In a robot's arm joint, a 3 mm and a 2 mm cable run through the middle of a motor shaft that turns at up to 2,500 rpm. They need a guard that turns with the joint's slow output, at up to 150°/s, and that also carries the output's magnetic encoder ring. Measured from the output face, forward positive, the output flange has a 9.98 mm bore from +2 to −11 mm. The motor shaft is bored 11 mm from −14 to −57.5, and a circuit board with a 12 mm hole lies from −59 to −60.6. The ring, 1.5 mm thick with a 9.98 mm bore, has its rear face at −63.6, and a lid begins at −64.5. A second magnetic ring sits close by on the motor shaft. The joint is dry and indoors; 200 are needed a year, half of them for a twin joint that no cable crosses.

The guard has to fill the space between two cables and a fast shaft, so it is a plain thin tube, 10 mm outside and 8.5 mm inside. That leaves 0.5 mm all round to the shaft, and 3.5 mm beyond the 5 mm that the two cables take side by side.

It runs from +2 to −63.6 mm, 65.6 mm in all, flush with the flange at one end and with the ring's rear face at the other. Ground to 10.00 mm, it presses into both 9.98 mm bores with 0.02 mm of interference, so flange and ring need no screws or shoulders. The flange holds it over 13 mm.

Stainless 304 is stiff enough at a 0.75 mm wall and hardly magnetic, which matters beside two magnetic rings. The tube is sawn from stock, ground outside, and tumbled so that its ends cannot chafe the cables.

The part in CadQuery (millimetres):

```python
"""Cable tube M. Turns with the output: it guards the cable and carries the output encoder's ring to the board."""

import cadquery as cq

REDUCER = 20
STACK = 10
BULKHEAD = 7.5
WINDING = 3
TUBE_D = 10
TUBE_BORE = 8.5

winding_end = -(REDUCER + BULKHEAD + 0.5 + STACK + 2 * WINDING)
end = winding_end - 19.6

tube = (
    cq.Workplane("XY", origin=(0, 0, end))
    .circle(TUBE_D / 2)
    .circle(TUBE_BORE / 2)
    .extrude(2 - end)
)

result = tube
```
